We need the pinion that turns a heavy robot about its vertical axis; 60 a year.

It sits on a servo motor's shaft: 35 mm diameter with a 10 mm key. Measured from the motor's flange face, the shaft ends at 70 mm, and the rotor's collar stands out to 8 mm. The shaft points down, and an M8 screw in its end holds the pinion with a washer 52 mm across and 4 mm thick. The pinion drives a hardened wheel of module 3, 88 teeth, 20° pressure angle, at a centre distance of 165 mm. The wheel's teeth lie from 48 to 72 mm from the flange face.

The motor gives 40 N·m, 115 at peak, at up to 4,000 rpm, and reverses all day in grease. Motor and pinion go in together through a bore of 114.3 mm.

A centre distance of 165 mm with 88 teeth leaves 22 teeth for the pinion. At 4,000 rpm its 66 mm pitch circle runs at 13.8 m/s, so the flanks are ground after hardening to keep noise and tooth errors down.

The peak tooth force is 115 / 0.033 = 3.5 kN. The teeth are 27 mm wide, reach 1 mm beyond the shaft's end, and overlap the wheel by 23 mm. That gives about 145 MPa at the root, modest for case-hardened 16MnCr5.

A 54 mm hub makes the pinion 63 mm long, so it meets the rotor's collar, which sets its height without a spacer. The shaft stands 62 mm beyond the collar, and a pinion of the same length could be left loose, with the end washer seated on the shaft. The extra 1 mm keeps the washer off the shaft, so that the screw draws the pinion against the collar. The keyway leaves 7.9 mm of steel under the tooth roots. At 71.9 mm across the tips, the pinion passes the motor's bore easily. It is turned, broached and hobbed, then hardened, and bore and flanks are ground.

CAD program (CadQuery, mm):

```python
"""Waist pinion. z = 0 is its toothed end, 71 mm from the motor's flange face and 1 mm beyond the shaft's end, so that the end washer clamps it; z runs toward the motor."""

import math
import cadquery as cq

LEAD_IN = 0.5
WAIST_MODULE = 3
WAIST_TEETH = 22
WAIST_FACE = 24
LARGE_SERVO = dict(shaft=35, key=10)
BACKLASH = 0.1


def polar(r, angle):
    return r * math.cos(math.radians(angle)), r * math.sin(math.radians(angle))


def gear(module, teeth):
    """A spur gear's outline: 20 degree involute, with a tooth on +x."""
    pitch = module * teeth / 2
    base, root, tip = pitch * math.cos(math.radians(20)), pitch - 1.25 * module, pitch + module

    def involute(r):
        return math.tan(math.acos(base / r)) - math.acos(base / r)

    def half(r):
        return math.degrees(
            (math.pi * module / 2 - BACKLASH) / (2 * pitch)
            + involute(pitch)
            - involute(max(r, base))
            + 0.12 * max(base - r, 0) / r
        )

    foot = max(base, root)
    middle = 0.6 * foot + 0.4 * tip
    outline = cq.Workplane("XY").moveTo(*polar(root, half(root) - 360 / teeth))
    for k in range(teeth):
        angle = 360 * k / teeth
        outline = (
            outline.lineTo(*polar(root, angle - half(root)))
            .lineTo(*polar(foot, angle - half(foot)))
            .threePointArc(polar(middle, angle - half(middle)), polar(tip, angle - half(tip)))
            .lineTo(*polar(tip, angle + half(tip)))
            .threePointArc(polar(middle, angle + half(middle)), polar(foot, angle + half(foot)))
            .lineTo(*polar(root, angle + half(root)))
        )
    return outline.close()


def blank(module, teeth):
    return module * (teeth + 2) - 0.1


rim = blank(WAIST_MODULE, WAIST_TEETH) / 2
hub = 54 / 2
bore = LARGE_SERVO["shaft"] / 2
toothed = WAIST_FACE + 3
length = 63

# The turned piece, with a lead-in on each outer corner
pinion = (
    cq.Workplane("XZ")
    .polyline([
        (bore + LEAD_IN, 0),
        (rim - LEAD_IN, 0),
        (rim, LEAD_IN),
        (rim, toothed - LEAD_IN),
        (rim - LEAD_IN, toothed),
        (hub, toothed),
        (hub, length - LEAD_IN),
        (hub - LEAD_IN, length),
        (bore + LEAD_IN, length),
        (bore, length - LEAD_IN),
        (bore, LEAD_IN),
    ])
    .close()
    .revolve(360, (0, 0), (0, 1))
)

# Teeth
gaps = (
    cq.Workplane("XY")
    .circle(WAIST_MODULE * (WAIST_TEETH / 2 + 2))
    .extrude(toothed)
    .cut(gear(WAIST_MODULE, WAIST_TEETH).extrude(toothed))
)
pinion = pinion.cut(gaps)

# Keyway
floor = bore + 3.3
keyway = cq.Workplane("XY").box(floor, LARGE_SERVO["key"], length, centered=(False, True, False))

result = pinion.cut(keyway)
```
